Design the roof and upper sides of a fighting robot's chest, 500 a year. A separate lower shell stays below z = -6.

Datum: midpoint of the shoulder axis, x forward, z up.
- Shoulder servos: seats at y = ±53, M2 nuts at x = -7 and 32, z = 9. The cases pass through the sides, from x = -10 to 35 and up to z = 12, save at their upper corners, which are cut back to the seats above z = 5.7, behind x = -3.7 and ahead of x = 28.7. Stall is 1.2 N m, shared with the lower shell over four nuts.
- Breast and back plates: inside the sides, top edges at z = 19.3, but at 18.3 along the sides, M2 threads at x = 32 and x = -21, z = 15.1. The breast plate's front runs from (40, ±53) to (56.5, ±17.5) and is to be covered.
- Roof top at z = 21. The head needs M2 threads at x = -4 and 18, y = ±24.8. Lead posts need M2 clearance at x = -22, y = ±48.
- Standing through the roof, and withdrawn rearward with the back plate: plugs 10 mm wide at y = ±38, reaching forward to x = -18, and a radio 15 mm wide at y = -18, reaching to x = -16.7.

A wide channel gives roof and both sides with two bends, so I laser and fold it from 1.2 mm 5052-H32. The roof runs on ahead of the sides as a flat nose that follows the breast plate's facets.

Each side has a window over the servo, 0.3 mm clear of the case, with a round ear at each upper nut. The four nuts lie 21.5 mm from the middle of their pattern, so stall puts 1200/(4 x 21.5) = 14 N on each. The ears end at z = 6.2, which sets the side's lower edge.

The plugs and radio can't be lifted out through closed holes when the back comes off. Their notches are therefore open to the rear: 12 mm wide for the plugs, 18 mm for the radio, each about 2 mm deeper than what stands in it. The head's four holes are 3.6 mm for clinch nuts. The posts get plain 2.2 mm holes.

The model, in FreeCAD:

```python
"""Upper chest shell. The arms' plugs and the radio stand in notches of the roof, and slide out of them with the back plate."""

import FreeCAD as App
import Part
from FreeCAD import Vector

T = 1.2  # sheet thickness
BEND_R = 1.2  # inside
BEND = T + BEND_R  # from an outer face to the start of its bend
M2_CLEAR = 2.2
CLINCH_HOLE = 3.6
CASE_W = 24
SEAT = 12
NUT_X = (-7, 32)
NUT_Y = 9
EAR_R = 2.8
EAR_ROOT = 0.6
SKIRT = 0.3
SPAN = 38
HALF = SPAN / 2
SHOULDER_Y = 81
YOKE_REACH = 21
SHOULDER_SERVO_Y = SHOULDER_Y - YOKE_REACH - HALF
WALL = SHOULDER_SERVO_Y + SEAT  # inner face of the sides
CHEST_TOP = 21
SHELL_GAP = 6.2
CHEST_FRONT, CHEST_NOSE, NOSE_HALF = 40, 56.5, 17.5
BAY_BACK = -34
FRONT_SCREW_X = 32
BACK_SCREW_X = -21
SHELL_SCREW_Z = 15.1
HEAD_SCREWS = [(x, y) for x in (-4, 18) for y in (-24.8, 24.8)]
POST_X, POST_Y = -22, 48
POSTS = [(POST_X, y) for y in (-POST_Y, POST_Y)]
ARM_NOTCH, RADIO_NOTCH = (-16, 12), (-14.5, 18)  # in the roof, open to the rear: front edge and width
ARM_PORT_Y = 38
RADIO_PORT = (-18, -2)


def holes(points, d=M2_CLEAR):
    return [Part.makeCylinder(d / 2, T, Vector(x, y, CHEST_TOP - T)) for x, y in points]


def quarter(x, y, r, start):
    """A quarter circle, anticlockwise from that angle."""
    return Part.makeCircle(r, Vector(x, y, 0), Vector(0, 0, 1), start, start + 90)


SIDE_BACK = BAY_BACK + 1


def shell_side():
    """The upper shell's side from the roof down to its lower edge, with the window and ears for the shoulder servo."""
    window, inset = CASE_W / 2 + SKIRT - EAR_ROOT, EAR_R + EAR_ROOT
    back, front = NUT_X
    edges = Part.makePolygon([
        Vector(front, SHELL_GAP, 0),
        Vector(CHEST_FRONT, SHELL_GAP, 0),
        Vector(CHEST_FRONT, CHEST_TOP, 0),
        Vector(SIDE_BACK, CHEST_TOP, 0),
        Vector(SIDE_BACK, SHELL_GAP + 2, 0),
    ]).Edges
    edges += [
        quarter(SIDE_BACK + 2, SHELL_GAP + 2, 2, 180),
        Part.makeLine(Vector(SIDE_BACK + 2, SHELL_GAP, 0), Vector(back, SHELL_GAP, 0)),
        quarter(back, NUT_Y, EAR_R, 270),
        Part.makeLine(Vector(back + EAR_R, NUT_Y, 0), Vector(back + EAR_R, window, 0)),
        quarter(back + inset, window, EAR_ROOT, 90),
        Part.makeLine(Vector(back + inset, window + EAR_ROOT, 0), Vector(front - inset, window + EAR_ROOT, 0)),
        quarter(front - inset, window, EAR_ROOT, 0),
        Part.makeLine(Vector(front - EAR_R, window, 0), Vector(front - EAR_R, NUT_Y, 0)),
        quarter(front, NUT_Y, EAR_R, 180),
    ]
    outline = Part.Face(Part.Wire(edges))
    return outline.rotated(Vector(0, 0, 0), Vector(1, 0, 0), 90)


def round_top(solid, y, z, r):
    """Rounds the two long upper edges, at -y and y."""
    edges = [e for e in solid.Edges
             if abs(abs(e.CenterOfMass.y) - y) < 1e-4 and abs(e.CenterOfMass.z - z) < 1e-4]
    return solid.makeFillet(r, edges)


def on_facet(y):
    """The outer face of the breast plate's slanted facet, at that distance from the middle."""
    return CHEST_FRONT + (CHEST_NOSE - CHEST_FRONT) * (WALL - y) / (WALL - NOSE_HALF)


def nose(half):
    """The roof ahead of the sides."""
    corners = [(CHEST_FRONT, -half), (on_facet(half), -half), (CHEST_NOSE, -NOSE_HALF),
               (CHEST_NOSE, NOSE_HALF), (on_facet(half), half), (CHEST_FRONT, half), (CHEST_FRONT, -half)]
    outline = Part.makePolygon([Vector(x, y, CHEST_TOP - T) for x, y in corners])
    return Part.Face(outline).extrude(Vector(0, 0, T))


def roof_notch(y, front, width):
    length = 2 * (front - SIDE_BACK)
    box = Part.makeBox(length, width, T, Vector(front - length, y - width / 2, CHEST_TOP - T))
    upright = [e for e in box.Edges if e.BoundBox.ZLength > T / 2]
    return box.makeFillet(1.2, upright)


outer = WALL + T
block = shell_side().translated(Vector(0, outer, 0)).extrude(Vector(0, -2 * outer, 0))
block = round_top(block, outer, CHEST_TOP, BEND)
inside = Part.makeBox(CHEST_FRONT - SIDE_BACK + 2, 2 * WALL, CHEST_TOP - T, Vector(SIDE_BACK - 1, -WALL, 0))
inside = round_top(inside, WALL, CHEST_TOP - T, BEND_R)
shell = block.cut(inside)

side_holes = [(x, NUT_Y) for x in NUT_X] + [(x, SHELL_SCREW_Z) for x in (FRONT_SCREW_X, BACK_SCREW_X)]
for x, z in side_holes:
    shell = shell.cut(Part.makeCylinder(M2_CLEAR / 2, 2 * outer, Vector(x, -outer, z), Vector(0, 1, 0)))

shell = shell.fuse(nose(WALL - BEND)).removeSplitter()

for tool in holes(HEAD_SCREWS, CLINCH_HOLE) + holes(POSTS):
    shell = shell.cut(tool)
for tool in (roof_notch(-ARM_PORT_Y, *ARM_NOTCH), roof_notch(ARM_PORT_Y, *ARM_NOTCH), roof_notch(RADIO_PORT[0], *RADIO_NOTCH)):
    shell = shell.cut(tool)

result = shell.removeSplitter()
Part.show(result)
```
